- Carries the electronics case and laptop of a hand-pushed measuring cart.
- Datum: centre of the shelf's underside; x toward the operator.
- It rests on four saddle washers, 16 mm across, on two level tubes that converge toward the operator. Countersunk M5 screws go down at (−54, ±221.4) and (83, ±192.4).
- The case stands on four feet, screwed from below with M4 at (−108, ±140) and (112, ±140).
- At the shelf's height, fittings of the rear posts begin at x 152.
- Load: 80 N rated, plus 50 N of case and laptop, all through the case's feet.
- Outdoors, with damp and some rain; cables brush its edges.
- 5 a year.

A flat board with eight holes, five times a year, is a routing job. Birch plywood of 6 mm is stiff, light and cheap, and white paint all over keeps the damp out.

The outline follows the holes. A width of 480 mm leaves 18.6 mm outside the outer M5 screws, and a length of 264 mm leaves 20 mm behind the rear M4 holes. The rear edge, at x 132, stays 20 mm clear of the post fittings.

Half the load, 65 N, acts at most 81 mm inside the screws on each side. Across the section, less two countersinks, that is 65 x 81 / 1,450 mm³ = 3.6 MPa, far below what birch plywood carries.

The M5 holes are 5.5 mm with 11.2 mm countersinks, so the heads lie flush. The M4 holes are 4.5 mm. Corners are rounded to 4 mm in plan. Square upper and lower edges would chafe the cables that brush them, so both are rounded to 2 mm all round before the board is painted.

The part in CadQuery (millimetres):

```python
"""Shelf."""

from math import atan2, cos, degrees, radians, sin
import cadquery as cq

REACH = 32
BEAD = 2  # room for the fusion bead between two fittings
PITCH = 2 * REACH + BEAD
WHEELBASE, RAIL_Y = 990, 240
POST_X = 678
REAR_Y = RAIL_Y - PITCH
BEARER_ANGLE = degrees(atan2(RAIL_Y - REAR_Y, WHEELBASE - POST_X))
SHELF_X, SHELF_L, SHELF_W, SHELF_T, SHELF_R = 820, 264, 480, 6, 4
SHELF_SCREW_AT = (90, 230)
EDGE_R = 2  # cables brush the upper and lower edges
SINK_D = 11.2
CASE_X = 822
FOOT_X, FOOT_Y = 110, 140
CLEAR = {3: 3.4, 4: 4.5, 5: 5.5}
SIDES = (-1, 1)


def corners(x, y):
    return [(a * x, b * y) for a in SIDES for b in SIDES]


def bearer_point(side, along):
    return POST_X + along * cos(radians(BEARER_ANGLE)), side * (RAIL_Y - along * sin(radians(BEARER_ANGLE)))


SHELF_SCREWS = [bearer_point(side, along) for side in SIDES for along in SHELF_SCREW_AT]
FEET = corners(FOOT_X, FOOT_Y)

result = (
    cq.Workplane("XY")
    .box(SHELF_L, SHELF_W, SHELF_T, centered=(True, True, False))
    .edges("|Z")
    .fillet(SHELF_R)
    .faces("<Z or >Z")
    .edges()
    .fillet(EDGE_R)
    .faces(">Z")
    .workplane(origin=(0, 0, SHELF_T))
    .pushPoints([(x - SHELF_X, y) for x, y in SHELF_SCREWS])
    .cskHole(CLEAR[5], SINK_D, 90)
    .faces(">Z")
    .workplane(origin=(0, 0, SHELF_T))
    .pushPoints([(CASE_X - SHELF_X + x, y) for x, y in FEET])
    .hole(CLEAR[4])
)
```
